- Takes the motor's torque into a floating cam drive: 0.9 N m rated, 3.8 in a crash. z = 0 is the face that the drive insert lies on, +z toward the motor.
- Motor shaft: 14 mm, 5 mm key, keyway 16.3 across. A washer and a screw in the shaft's end hold the hub against thrust toward the output.
- Insert: z = 0 to 4, bore 26.6; two opposite lugs, 7.94 wide, 3 high, from 16.5 to 21 radius, point toward −z. They slide 0.3 either way.
- Cam: z = 4 to 11.5, bore 26.6. It floats 0.3 all round.
- Washer 0.8 thick, bore 26.2, then a DIN 471 circlip for 26 mm, 1.2 thick; the stack keeps 0.3 of end play.
- Screw heads on the slow output end at z = −6. Toward the motor there is room to z = 17.
- Up to 5,600 rpm, in grease.
- Quantity: 10,000 a year.

A 26 mm barrel suits the circlip and leaves 0.3 mm all round in the bores of cam and insert. Behind it a 42 mm flange, 3.7 mm thick, takes the lugs over their full 3 mm and stays 2.3 mm from the screw heads.

The two slots are 8 mm wide and cut right through. They start at 14 mm radius, and their 2.5 mm corner radii end where the lugs begin, so the lugs can slide inward. An undercut in the barrel, 0.3 mm deep and 1 mm wide against the flange, gives the insert its full 0.3 mm. With a plain 0.2 mm fillet at the barrel's foot it would slide freely only 0.1 mm, and along the slots hold the cam to the same: the insert's sharp bore edge, at 13.3 mm radius, would then meet the fillet at 13.2. In the undercut the same fillet ends at 12.9 mm, inside the barrel's 13.

Loads are small: 3.8 N m is 3.8 / 0.007 = 540 N at the key. C45 carries that without heat treatment. The hub is turned from bar, the slots are milled and the keyway is broached through the full 20.7 mm.

The circlip groove is 24.9 mm across and 1.3 wide, from z = 12.5 to 13.8. Beyond it the barrel runs on to z = 17, a shoulder of 3.2 mm to hold the ring.

CAD program (build123d, mm):

```python
"""Input hub. Keyed to the motor's shaft; the slots in its flange drive the Oldham insert.

Here z = 0 is the flange's output-side face; the brief's z = 0, the face that the insert lies on, is at z = 3.7.
"""

from build123d import *

CAM_FACE_AT = 46.5
LENGTH = 52
EDGE = 0.3
LEAD_IN = 0.5
FINE_R = 0.2
HUB_D, HUB_BORE, KEY_W, KEY_TO = 26, 14, 5, 9.3  # H7 bore and DIN 6885 keyway for a 14 mm motor shaft
HUB_FLANGE_D, HUB_FLANGE_T = 42, 3.7
UNDERCUT_W, UNDERCUT_DEPTH = 1, 0.3  # keeps the fillet at the barrel's foot clear of the insert's sharp bore edge
CAM_T = 7.5
INSERT_T = 4
LUG_W = 8
HUB_SLOT_FROM, HUB_SLOT_R = 14, 2.5
WASHER_T = 0.8
END_PLAY = 0.3  # insert, cam and washer stay free to slide under the snap ring
CLIP_GROOVE_D, CLIP_GROOVE_W, CLIP_T = 24.9, 1.3, 1.2  # DIN 471 for 26 mm
CAM_AT = CAM_FACE_AT - CAM_T
INSERT_AT = CAM_AT - INSERT_T
HUB_AT = INSERT_AT - HUB_FLANGE_T
HUB_L = LENGTH - HUB_AT
CLIP_AT = CAM_FACE_AT + WASHER_T + END_PLAY
CLIP_GROOVE_FROM = CLIP_AT + CLIP_T - CLIP_GROOVE_W - HUB_AT


def half_section(corners):
    """The half section of a round piece. A corner is (diameter, z), followed by "C" or "R" and a size if it is chamfered or rounded."""
    points = [Vector(d / 2, z) for d, z, *_ in corners]
    path, radii = [], []
    for k, (_, _, *edge) in enumerate(corners):
        kind, size = edge or ("", 0)
        if kind == "C":
            path += [points[k] + (points[n % len(points)] - points[k]).normalized() * size for n in (k - 1, k + 1)]
            radii += [0, 0]
        else:
            path.append(points[k])
            radii.append(size)
    with BuildSketch(Plane.XZ) as section:
        with BuildLine():
            FilletPolyline(*path, radius=radii, close=True)
        make_face()
    return section.sketch


HUB_SECTION = [
    (HUB_BORE, 0, "C", LEAD_IN),
    (HUB_FLANGE_D, 0, "C", EDGE),
    (HUB_FLANGE_D, HUB_FLANGE_T, "C", EDGE),
    (HUB_D - 2 * UNDERCUT_DEPTH, HUB_FLANGE_T, "R", FINE_R),
    (HUB_D - 2 * UNDERCUT_DEPTH, HUB_FLANGE_T + UNDERCUT_W),
    (HUB_D, HUB_FLANGE_T + UNDERCUT_W),
    (HUB_D, CLIP_GROOVE_FROM),
    (CLIP_GROOVE_D, CLIP_GROOVE_FROM),
    (CLIP_GROOVE_D, CLIP_GROOVE_FROM + CLIP_GROOVE_W),
    (HUB_D, CLIP_GROOVE_FROM + CLIP_GROOVE_W),
    (HUB_D, HUB_L, "C", EDGE),
    (HUB_BORE, HUB_L, "C", EDGE),
]

with BuildPart() as hub:
    revolve(half_section(HUB_SECTION), Axis.Z)
    with BuildSketch():
        with PolarLocations(HUB_SLOT_FROM + HUB_FLANGE_D / 4, 2):
            RectangleRounded(HUB_FLANGE_D / 2, LUG_W, HUB_SLOT_R)
    extrude(amount=HUB_FLANGE_T, mode=Mode.SUBTRACT)
    Box(KEY_TO, KEY_W, HUB_L, align=(Align.MIN, Align.CENTER, Align.MIN), mode=Mode.SUBTRACT)

result = hub.part
```
